Closes the back of a robot's base, 560 wide and 110 high, and holds its connections. Datum: middle of the lower edge; x to the right seen from the front, z up; mm.

1. Fix to M6 threads at x ±260, z 39 and 77. Flush with their faces, a tray's lip (x ±230, up to z 14) and a base plate's edge (z 98.5 to 108.5, open within 37 of the middle) lie behind the panel.
2. Mains inlet at (-190, 54): body 47 × 27, M3 screws 20 above and below.
3. 60 mm fan at (-100, 54), M4 screws on a 50 square; keep fingers out.
4. 15-way D-sub at (72, 54), fitted from behind: standard opening 28.8 × 11.4, lock posts 33.3 apart. The plug's shell must pass.
5. Network sockets at x 110 and 135, z 54: bodies 14 × 16, M3 screws 13.75 above and below.
6. Air inlet, 14 mm thread, at (165, 34); pressure display, 22 mm, at (165, 70); regulator, 22 mm, at (205, 54).
7. Bond to protective earth.
8. Plugs are pushed in by hand. 300 a year.

Nearly every feature here is an opening in a flat sheet, so one laser-cut blank does the work. I choose 1.5 mm DC01 steel: thin enough for the sockets' threads to reach through, and held at both ends by two M6 screws. Plugs pushed in press it onto the tray's lip and the base plate's edge, which keep it from bowing inward. Nothing holds its middle outward: a 30 N pull at the D-sub bows it by about 3 mm, and it springs back.

The fan's grille is cut in the same sheet. Seven slots 4 mm wide, from 34 to 54 mm long, open about 1,250 mm² and keep fingers off the blades.

The D-sub has its full standard opening so that the plug's shell passes. That leaves less than 1 mm of steel beside each post hole; the post and the socket's flange clamp these webs from both sides.

A 4 mm hole at (-150, 79) takes a clinched earth stud. The panel is powder-coated with that seat masked, and its edges are broken on both faces because hands reach here for plugs.

The part in FreeCAD (millimetres):

```python
"""Rear panel. The origin is on the inner face, 54 above the middle of the lower edge; +y points out of the robot's back."""

import math
import FreeCAD as App
import Part
from FreeCAD import Vector


def pm(half, about=0):
    return about - half, about + half


def grid(us, vs):
    return [(u, v) for u in us for v in vs]


def row(count, pitch, about=0):
    return [about + pitch * (k - (count - 1) / 2) for k in range(count)]


def shifted(points, du=0, dv=0):
    return [(u + du, v + dv) for u, v in points]


CLEAR = {2: 2.4, 3: 3.4, 4: 4.5, 5: 5.5, 6: 6.6, 8: 9}
SHEET = 1.5
FOOT_H = 20
BASE_W = 560
SIDE_H = 110
DECK_Z = FOOT_H + SIDE_H
SIDE_PORT_U, SIDE_MID, SIDE_PORT_GAP = 20, 58, 38
SIDE_PORTS = pm(SIDE_PORT_GAP / 2, SIDE_MID)
EARTH_AT = (-150, 545)
PANEL_EARTH_Z = 25
PANEL_Z = 74
INLET_X, FAN_X, PENDANT_X, NETWORK_X, AIR_IN_X, REGULATOR_X = -190, -100, 72, (110, 135), 165, 205
AIR_IN_Z = -20
GAUGE_Z = 16
FAN_SCREWS, INLET_EARS, PENDANT_EARS, NETWORK_EARS = grid(pm(25), pm(25)), grid([0], pm(20)), grid(pm(16.65), [0]), grid([0], pm(13.75))
DSUB_HOLE = (28.8, 11.4, 3.35)
DSUB_SLOPE = 10
SOCKET_SCREWS, JACK_POSTS = [p for x in NETWORK_X for p in shifted(NETWORK_EARS, x)], shifted(PENDANT_EARS, PENDANT_X)


def prism(edges):
    """The sheet's thickness of a closed outline on the inner face."""
    return Part.Face(Part.Wire(edges)).extrude(Vector(0, SHEET, 0))


def contour(points):
    """A closed outline through the sheet; the third number rounds that corner."""
    corners = [Vector(u, 0, v) for u, v, _ in points]
    arcs = []
    for k, (u, v, radius) in enumerate(points):
        corner = corners[k]
        back = (corners[k - 1] - corner).normalize()
        ahead = (corners[(k + 1) % len(corners)] - corner).normalize()
        half = back.getAngle(ahead) / 2
        inward = (back + ahead).normalize()
        reach = radius / math.tan(half)
        arcs.append((corner + back * reach,
                     corner + inward * (radius / math.sin(half) - radius),
                     corner + ahead * reach))
    edges = []
    for k, (start, middle, end) in enumerate(arcs):
        edges.append(Part.LineSegment(arcs[k - 1][2], start).toShape())
        edges.append(Part.Arc(start, middle, end).toShape())
    return prism(edges)


def both_sides(points):
    return points + [(-p[0], *p[1:]) for p in reversed(points)]


def rect(us, vs, radius):
    return contour([(us[0], vs[0], radius), (us[1], vs[0], radius), (us[1], vs[1], radius), (us[0], vs[1], radius)])


def discs(points, d):
    return [Part.makeCylinder(d / 2, SHEET, Vector(u, 0, v), Vector(0, 1, 0)) for u, v in points]


def slot(x, length, width):
    """An upright slot with round ends, centred at height 0."""
    r = width / 2
    h = length / 2 - r
    a, b, c, d = Vector(x - r, 0, -h), Vector(x - r, 0, h), Vector(x + r, 0, h), Vector(x + r, 0, -h)
    return prism([
        Part.LineSegment(a, b).toShape(),
        Part.Arc(b, Vector(x, 0, length / 2), c).toShape(),
        Part.LineSegment(c, d).toShape(),
        Part.Arc(d, Vector(x, 0, -length / 2), a).toShape(),
    ])


def d_outline(wide, high, corner, about=0):
    """A D-sub outline through the sheet, measured across its rounded corners."""
    top = wide / 2 - corner + corner * math.tan(math.radians(45 + DSUB_SLOPE / 2))
    foot = top - high * math.tan(math.radians(DSUB_SLOPE))
    return contour([(about + u, v, corner) for u, v in both_sides([(foot, -high / 2), (top, high / 2)])])


panel = rect(pm(BASE_W / 2), (FOOT_H - PANEL_Z, DECK_Z - PANEL_Z), 3)

cuts = discs(shifted(grid(pm(BASE_W / 2 - SIDE_PORT_U), SIDE_PORTS), 0, FOOT_H - PANEL_Z), CLEAR[6])
cuts += discs(JACK_POSTS + SOCKET_SCREWS + shifted(INLET_EARS, INLET_X), CLEAR[3])
cuts.append(rect(pm(24, INLET_X), pm(14), 1))  # IEC 60320 C14 inlet with fuse drawer
cuts.append(d_outline(*DSUB_HOLE, PENDANT_X))  # D-sub 15: the plug's shell passes through
for x in NETWORK_X:
    cuts.append(rect(pm(7.5, x), pm(8.5), 1))  # RJ45
cuts += discs([(EARTH_AT[0], PANEL_EARTH_Z)], 4)  # M4 clinch stud
cuts += discs([(AIR_IN_X, AIR_IN_Z)], 14.2)
cuts += discs([(REGULATOR_X, 0), (AIR_IN_X, GAUGE_Z)], 22.2)
cuts += discs(shifted(FAN_SCREWS, FAN_X), CLEAR[4])
for x, length in zip(row(7, 7, FAN_X), (34, 46, 52, 54, 52, 46, 34)):
    cuts.append(slot(x, length, 4))

result = panel.cut(cuts)
Part.show(result)
```
